- End cover of an electric cylinder: it guides the rod, keeps dirt out and carries the outward end stop.
- Datum: the barrel's end face, outward positive.
- Barrel: 64 mm square, 52 mm bore, M6 threads 16 mm deep on a 50 mm square.
- Rod: Ø35. Its guide bush is Ø39.05 × 16 mm; its wiper, Ø42 × 4 mm, goes in from outside.
- Stop ring: Ø48, 9 mm high, with a snap bead Ø48.7 × 1.2 mm at its foot. Its free end must lie at -14 mm.
- Joint to the barrel sealed by an O-ring, 55 × 1.5 mm.
- The piston can hit the stop ring with an estimated 12 kN.
- The fork on the rod comes as close as 25 mm.
- 360 needed each year.

Rod and barrel must share one axis, so the spigot and the guide's seat are cut in one set-up. The cap is milled from 6061 square bar.

A Ø51.96 spigot reaches 8 mm into the barrel. Its mouth holds the stop ring in a 3 mm deep seat with a snap groove, which puts the ring's free end at -14 mm. Behind it the Ø39 guide seat runs from -5 to 11 mm and ends at a 1 mm land with a 36 mm bore. The wiper sits beyond, in a Ø42 recess.

The plate is 14 mm thick, with a Ø50 boss 2 mm higher to house the wiper. At 16 mm in all it clears the fork by 9 mm. The M6 heads sink 6.5 mm and leave 7.5 mm under them. The 12 kN blow puts 3 kN on each screw, or 3,000 / 20.1 = 149 MPa. The O-ring groove lies in the flange face, between spigot and screws.

CAD program (build123d, mm):

```python
"""Front cap."""

import math
from functools import cache
from build123d import *

CLEARANCE = {2: 2.4, 3: 3.4, 4: 4.5, 5: 5.5, 6: 6.6}
COUNTERBORE = {4: (8, 4.5), 6: (11, 6.5)}  # diameter, depth
LEAD_IN = 0.5
SLIP = 0.04
BARREL_W = 64
BARREL_CORNER = 5
BARREL_BORE = 52
TIE = 25
TIES = [(i * TIE, j * TIE) for i in (-1, 1) for j in (-1, 1)]
CAP_T = 14
CAP_BOSS = (50, 2)
CAP_SPIGOT = 8
CAP_EDGE = 0.8
SPIGOT_D = BARREL_BORE - SLIP
O_GROOVE = (56.6, 2.1, 1.15)
GUIDE_D, GUIDE_L, WIPER_D, WIPER_SEAT = 39, 16, 42, 4
FRONT_BUFFER = (48, 37, 9)
BUFFER_SEAT, BEAD, BEAD_W = 3, 0.35, 1.2  # the stop ring (FRONT_BUFFER) snaps into a groove at the foot of its seat
BEAD_GROOVE = (2 * BEAD + 0.2, BEAD_W + 0.3)  # wider than the seat by, height
ROD_D = 35
GUIDE_Z, CAP_H = BUFFER_SEAT - CAP_SPIGOT, CAP_T + CAP_BOSS[1]
CAP_BORE = [(FRONT_BUFFER[0], -CAP_SPIGOT, LEAD_IN), (FRONT_BUFFER[0], GUIDE_Z - BEAD_GROOVE[1]), (FRONT_BUFFER[0] + BEAD_GROOVE[0], GUIDE_Z - BEAD_GROOVE[1]), (FRONT_BUFFER[0] + BEAD_GROOVE[0], GUIDE_Z),
            (GUIDE_D, GUIDE_Z, LEAD_IN), (GUIDE_D, GUIDE_Z + GUIDE_L), (ROD_D + 1, GUIDE_Z + GUIDE_L), (ROD_D + 1, CAP_H - WIPER_SEAT), (WIPER_D, CAP_H - WIPER_SEAT), (WIPER_D, CAP_H, LEAD_IN)]


def chamfered(outside, inside=None):
    """The corners of a half section as (radius, height), with its chamfers worked in."""
    inside = inside or [(0, outside[0][1]), (0, outside[-1][1])]
    loop, points = [*outside, *inside[::-1]], []
    for k, (d, z, *edge) in enumerate(loop):
        here = Vector(d / 2, z)
        towards = [(Vector(n[0] / 2, n[1]) - here).normalized() * edge[0] for n in (loop[k - 1], loop[(k + 1) % len(loop)])] if edge else [Vector()]
        points += [((here + t).X, (here + t).Y) for t in towards]
    return points


def half_section(outside, inside=None, plane=Plane.XZ):
    with BuildSketch(plane) as s:
        Polygon(*chamfered(outside, inside), align=None)
    return s.sketch


def bore_points(inside):
    """The corners of a bore's wall, from the top down, with its lead-ins."""
    wall = 2 * max(d for d, *_ in inside)
    return chamfered([(wall, inside[0][1]), (wall, inside[-1][1])], inside)[2:]


def bore_section(inside, plane=Plane.XZ):
    with BuildSketch(plane) as s:
        Polygon(*bore_points(inside)[::-1], (0, inside[-1][1]), (0, inside[0][1]), align=None)
    return s.sketch


@cache
def cutter(*steps, point=False):
    """A stepped hole that goes down from z = 0: (diameter, depth) for each step; point: it ends in the drill's cone."""
    tops = [0, *(depth for _, depth in steps)]
    outline = [p for (d, depth), top in zip(steps, tops) for p in ((d, -top), (d, -depth))][::-1]
    tip = -steps[-1][1] - point * steps[-1][0] / 2 * math.tan(math.radians(20))
    with BuildPart() as p:
        revolve(half_section(outline, [(0, tip), (0, 0)]), Axis.Z)
    return p.part


def counterbored(d, depth):
    return cutter(COUNTERBORE[d], (CLEARANCE[d], depth))


def holes(tool, points, z=0.0, up=False):
    """Sinks a cutter at each point of the face at height z: downward, or up from an underside."""
    with Locations(*[Pos(x, y, z) * Rot(180 * up, 0, 0) for x, y in points]):
        add(tool, mode=Mode.SUBTRACT)


def barrel_square():
    with BuildSketch() as s:
        RectangleRounded(BARREL_W, BARREL_W, BARREL_CORNER)
    return s.sketch


def o_ring_groove(z):
    mean, width, depth = O_GROOVE
    return half_section([(mean + width, z), (mean + width, z + depth)], [(mean - width, z), (mean - width, z + depth)])


with BuildPart() as p:
    extrude(barrel_square(), CAP_T)
    chamfer(p.edges().group_by(Axis.Z)[-1], CAP_EDGE)
    revolve(half_section([(SPIGOT_D, -CAP_SPIGOT, LEAD_IN), (SPIGOT_D, 0)]), Axis.Z)
    revolve(half_section([(CAP_BOSS[0], CAP_T), (CAP_BOSS[0], CAP_H, 1)]), Axis.Z)
    revolve(bore_section(CAP_BORE), Axis.Z, mode=Mode.SUBTRACT)
    revolve(o_ring_groove(0), Axis.Z, mode=Mode.SUBTRACT)
    holes(counterbored(6, CAP_T), TIES, CAP_T)

result = p.part
```
